This is the fixed body of an engine coolant pump. It bolts to the engine block and carries the shaft bearing and seal. Datum: block face z = 0, shaft axis, z toward the belt, y up.

- Block: bore 74.5 mm H8, 4 mm deep; M8 bolts at (68, 2) and (-62, 2), 15 kN each, with socket room.
- Rubber ring for the block joint: 90.5 mm outside, 4.7 wide, 4.8 high; squeeze 10 to 25%.
- Bearing: steel ring 30 × 38.9 mm, belt end at z = 65, pressed in from the block side.
- Seal cup: 36.45 mm H7 bore, 8 mm deep, 41 mm flange seated at z = 8, washed by coolant.
- Pulley cup turning round the nose: inside 68.5 mm at z = 38, 66 mm at its floor, z = 69.
- Impeller: back of its disc at z = -4.5, of its 26 mm hub at z = -3.5.
- Belt pull 1,000 N upward at z = 57.25; coolant 2.5 bar, -40 to 110 °C.
- Seal leakage must show, miss the belt and never reach the bearing.
- 40,000 a year.

Grey iron expands nearly like the bearing's steel ring. Aluminium would lose the 0.03 mm press fit by 110 °C. Sand casting with one core forms the body and the drain chamber, with 1.5° draft outside.

The bearing bore is 29.97 mm and ends on a lip at z = 65. The nose is turned to 40 mm there, which leaves 5 mm of wall, and it ends 2 mm short of the pulley's floor. A recess tapering from 64 to 54 mm lets coolant reach the seal.

Between seal and bearing, a 7 mm chamber opens into a pocket in a lobe below. A 5 mm hole slopes down from it through the lobe's flank, 15 mm clear of the pulley, and another vents the top.

The ring's groove is 89 mm outside and 4 mm deep: 17% squeeze, with the outer wall holding the ring. Two 10 mm gussets carry the ears' bending into the nose and stop about 9 mm from the bolt centres. The bolt seats are 11.5 mm thick.

CAD program (CadQuery, mm):

```python
"""Housing."""

import math
import cadquery as cq

BOLT_SPAN, LONG_EAR, BOLT_OFFSET = 130, 68, 2  # unequal ears: it fits one way only
BOLTS = [(LONG_EAR, BOLT_OFFSET), (LONG_EAR - BOLT_SPAN, BOLT_OFFSET)]
BOLT_HOLE = 9  # ISO 273 medium, M8
FLANGE_R, FLANGE_T, EAR_R, EAR_T = 47, 8.5, 8, 11.5
PILOT_D, PILOT_H = 74.5, 3  # ISO 286 h8 spigot for the block's H8 bore
GROOVE_D, GROOVE_DEPTH = 89, 4
GROOVE_CORNER = 0.4
GROOVE_BORE = PILOT_D + 0.4  # the groove is milled, so its inner wall keeps clear of the turned pilot
EDGE = 0.5
DRAFT, CAST_FILLET, FLANGE_ROUND = 1.5, 3, 1
DRUM_R, LOBE_R, LOBE_FLANK, LOBE_CORNER, BODY_END = 30.5, 42, 19, 7, 29.5
BACKING_R, BACKING_SLOPE = 45, 20  # cone that backs the groove
RIB_T, RIB_HEAD, RIB_ROUND, RIB_ROOT = 10, (18, 50), 2, 2  # a gusset toward each ear; head and knee are (x, z)
RIB_KNEE, RIB_BEND, RIB_TOE = (36, 25), 20, 10  # each gusset bends and runs on to just clear of an M8 flange bolt's socket
NOSE_R = 22.5
NOSE_END = 67
NECK_D, NECK_L = 40, 17  # turned end of the nose
RECESS_D, RECESS_FLOOR_D, SEAL_SEAT = 64, 54, 8
SEAL_BORE = 36.45  # 1.435 in seat of a 5/8 in water pump seal
BEARING_BORE = 29.97  # middle of 30 R6
BEARING_SEAT, LIP_BORE = 65, 27  # the outer ring is pressed from the wet side against a lip
LEAD_IN, LEAD_IN_L = 0.6, 2
CHAMBER_D, CHAMBER_Z, CHAMBER_H = 41, 17, 7  # cored weep chamber between seal and bearing
POCKET_R, POCKET_W, POCKET_CORNER = 36, 28, 4  # its pocket in the lobe holds 2 ml to evaporate
DRAIN_D, DRAIN_Y, DRAIN_SLOPE = 5, -19, 28  # the pocket overflows down through the lobe's flank, away from the belt
DRAIN_Z = CHAMBER_Z + CHAMBER_H / 2


def tan(degrees):
    return math.tan(math.radians(degrees))


def polar(radius, degrees, centre=(0, 0)):
    return centre[0] + radius * math.cos(math.radians(degrees)), centre[1] + radius * math.sin(math.radians(degrees))


def side_angle(bolt, hand):
    """The way that a straight side of the flange faces, between its round middle and that ear."""
    return math.degrees(math.atan2(bolt[1], bolt[0]) + hand * math.acos((FLANGE_R - EAR_R) / math.hypot(*bolt)))


def turned(points):
    """A solid of revolution about z from (radius, z) points."""
    return cq.Workplane("XZ").polyline(points).close().revolve(360, (0, 0), (0, 1))


def rim(*places):
    """A filter for the round edges of each (radius, z)."""
    return lambda e: e.geomType() == "CIRCLE" and any(
        abs(e.radius() - radius) < 0.01 and abs(e.Center().z - z) < 0.01 for radius, z in places
    )


def meeting(*bodies):
    """A filter for the edges along which the bodies meet."""

    def on_all(edge):
        middle = cq.Vertex.makeVertex(*edge.positionAt(0.5).toTuple())
        return all(middle.distance(body.val()) < 0.01 for body in bodies)

    return on_all


def flange_outline():
    right, left = BOLTS
    right_a, right_b = side_angle(right, -1), side_angle(right, 1)
    left_a, left_b = side_angle(left, -1), side_angle(left, 1)
    return (
        cq.Workplane("XY")
        .moveTo(*polar(EAR_R, right_a, right))
        .threePointArc((right[0] + EAR_R, right[1]), polar(EAR_R, right_b, right))
        .lineTo(*polar(FLANGE_R, right_b))
        .threePointArc((0, FLANGE_R), polar(FLANGE_R, left_a))
        .lineTo(*polar(EAR_R, left_a, left))
        .threePointArc((left[0] - EAR_R, left[1]), polar(EAR_R, left_b, left))
        .lineTo(*polar(FLANGE_R, left_b))
        .threePointArc((0, -FLANGE_R), polar(FLANGE_R, right_a))
        .close()
    )


def flange():
    """The diamond plate."""
    return flange_outline().extrude(FLANGE_T, taper=DRAFT).faces(">Z").edges().fillet(FLANGE_ROUND)


def bosses():
    """A raised seat for each bolt's head; it runs on to the body as a pad under the gusset."""
    foot = EAR_R + EDGE
    half = (
        cq.Sketch()
        .polygon([(0, 0), (3 * foot, 0), (foot, FLANGE_T + EDGE), (foot - EDGE / 2, EAR_T), (0, EAR_T), (0, 0)])
        .vertices(">>X[-2]")
        .fillet(CAST_FILLET)
    )
    pair = (
        cq.Workplane("YZ", origin=(*BOLTS[1], 0))
        .placeSketch(half)
        .extrude(BOLT_SPAN)
        .mirror("XZ", (0, BOLT_OFFSET, 0), union=True)
    )
    for x, y in BOLTS:
        end = cq.Workplane("YZ", origin=(x, y, 0)).placeSketch(half).revolve(180, (0, 0), (0, math.copysign(1, -x)))
        pair = pair.union(end)
    return pair.intersect(flange_outline().extrude(2 * EAR_T, taper=DRAFT))


def ribs():
    """Two gussets on the line of the bolts, steep at the nose, which run out beside the bolts' heads."""
    sides = []
    for x, _ in BOLTS:
        toe = abs(x) - RIB_TOE
        side = [(toe + (toe - RIB_KNEE[0]) / (RIB_KNEE[1] - EAR_T), EAR_T - 1), RIB_KNEE, RIB_HEAD]
        sides.append([(math.copysign(r, x), z) for r, z in side])
    profile = (
        cq.Sketch()
        .polygon([*sides[0], *sides[1][::-1], sides[0][0]])
        .vertices(">>Y[1]")
        .fillet(RIB_BEND)
    )
    drafted = cq.Workplane("XY").center(0, BOLT_OFFSET).rect(2 * LONG_EAR, RIB_T).extrude(NOSE_END, taper=DRAFT)
    return (
        cq.Workplane("XZ", origin=(0, BOLT_OFFSET + RIB_T, 0))
        .placeSketch(profile)
        .extrude(2 * RIB_T)
        .intersect(drafted)
        .edges()
        .filter(lambda e: abs(e.tangentAt(0).z) > 0.1)
        .fillet(RIB_ROUND)
    )


def housing_casting():
    """The outside of the housing behind the flange face, as cast."""
    flank_end = LOBE_FLANK + math.degrees(math.acos(DRUM_R / LOBE_R))
    plan = (  # drum with its weep lobe
        cq.Sketch()
        .arc(polar(DRUM_R, -LOBE_FLANK), (0, DRUM_R), polar(DRUM_R, 180 + LOBE_FLANK))
        .segment(polar(LOBE_R, 180 + flank_end))
        .arc((0, -LOBE_R), polar(LOBE_R, -flank_end))
        .close()
        .assemble()
        .vertices("<Y")
        .fillet(LOBE_CORNER)
    )
    casting = (
        cq.Workplane("XY", origin=(0, 0, FLANGE_T))
        .placeSketch(plan)
        .extrude(BODY_END - FLANGE_T, taper=DRAFT)
        .faces(">Z")
        .edges()
        .fillet(CAST_FILLET)
    )
    nose = cq.Workplane("XY", origin=(0, 0, BODY_END)).circle(NOSE_R).extrude(NOSE_END - BODY_END, taper=DRAFT)  # bearing nose
    casting = casting.union(nose).edges().filter(rim((NOSE_R, BODY_END))).fillet(CAST_FILLET)
    backing = turned([(0, FLANGE_T), (BACKING_R, FLANGE_T), (0, FLANGE_T + BACKING_R * tan(BACKING_SLOPE))])
    casting = casting.union(backing).edges().filter(meeting(casting, backing)).fillet(CAST_FILLET)
    casting = casting.union(flange().add(bosses()))
    gussets = ribs()
    return casting.union(gussets).edges().filter(meeting(casting, gussets)).fillet(RIB_ROOT)


def weep_chamber():
    side = POCKET_W / 2
    mouth_y = -math.sqrt((CHAMBER_D / 2) ** 2 - side**2)
    end_y = -math.sqrt(POCKET_R**2 - side**2)
    plan = (
        cq.Sketch()
        .arc((side, mouth_y), (0, CHAMBER_D / 2), (-side, mouth_y))
        .segment((-side, end_y))
        .arc((0, -POCKET_R), (side, end_y))
        .close()
        .assemble()
        .vertices()
        .fillet(POCKET_CORNER)
    )
    return (
        cq.Workplane("XY", origin=(0, 0, CHAMBER_Z))
        .placeSketch(plan)
        .extrude(CHAMBER_H)
        .faces("|Z")
        .edges()
        .fillet(CAST_FILLET)
    )


chamber_end, bore = CHAMBER_Z + CHAMBER_H, BEARING_BORE / 2

pilot = cq.Workplane("XY").circle(PILOT_D / 2).extrude(-PILOT_H)
groove = (  # ring groove
    cq.Workplane("XY")
    .circle(GROOVE_D / 2)
    .circle(GROOVE_BORE / 2)
    .extrude(GROOVE_DEPTH)
    .faces(">Z")
    .edges()
    .fillet(GROOVE_CORNER)
)
neck = cq.Workplane("XY", origin=(0, 0, NOSE_END)).circle(DRUM_R).circle(NECK_D / 2).extrude(-NECK_L)
bores = turned([
    (0, -PILOT_H), (RECESS_D / 2, -PILOT_H), (RECESS_FLOOR_D / 2, SEAL_SEAT), (SEAL_BORE / 2, SEAL_SEAT),
    (SEAL_BORE / 2, DRAIN_Z), (bore + LEAD_IN, DRAIN_Z), (bore + LEAD_IN, chamber_end), (bore, chamber_end + LEAD_IN_L),
    (bore, BEARING_SEAT), (LIP_BORE / 2, BEARING_SEAT), (LIP_BORE / 2, NOSE_END), (0, NOSE_END),
])
bolt_holes = cq.Workplane("XY").pushPoints(BOLTS).circle(BOLT_HOLE / 2).extrude(2 * EAR_T)
drain = (
    cq.Workplane(cq.Plane((-POCKET_W / 2, DRAIN_Y, DRAIN_Z), (0, 0, 1), (*polar(1, 180 + DRAIN_SLOPE), 0)))
    .workplane(offset=-DRAIN_D)
    .circle(DRAIN_D / 2)
    .extrude(POCKET_W)
)
vent = cq.Workplane("XZ").center(0, DRAIN_Z).circle(DRAIN_D / 2).extrude(-DRUM_R)

housing = (
    housing_casting()
    .union(pilot)
    .cut(groove)
    .edges()
    .filter(rim((GROOVE_D / 2, 0)))
    .chamfer(EDGE / 2)
    .cut(neck)
    .cut(bores)
    .edges()
    .filter(rim((PILOT_D / 2, -PILOT_H), (NECK_D / 2, NOSE_END), (SEAL_BORE / 2, SEAL_SEAT)))
    .chamfer(EDGE)
    .cut(weep_chamber())
    .cut(bolt_holes)
    .cut(drain)
    .cut(vent)
)

result = housing
```
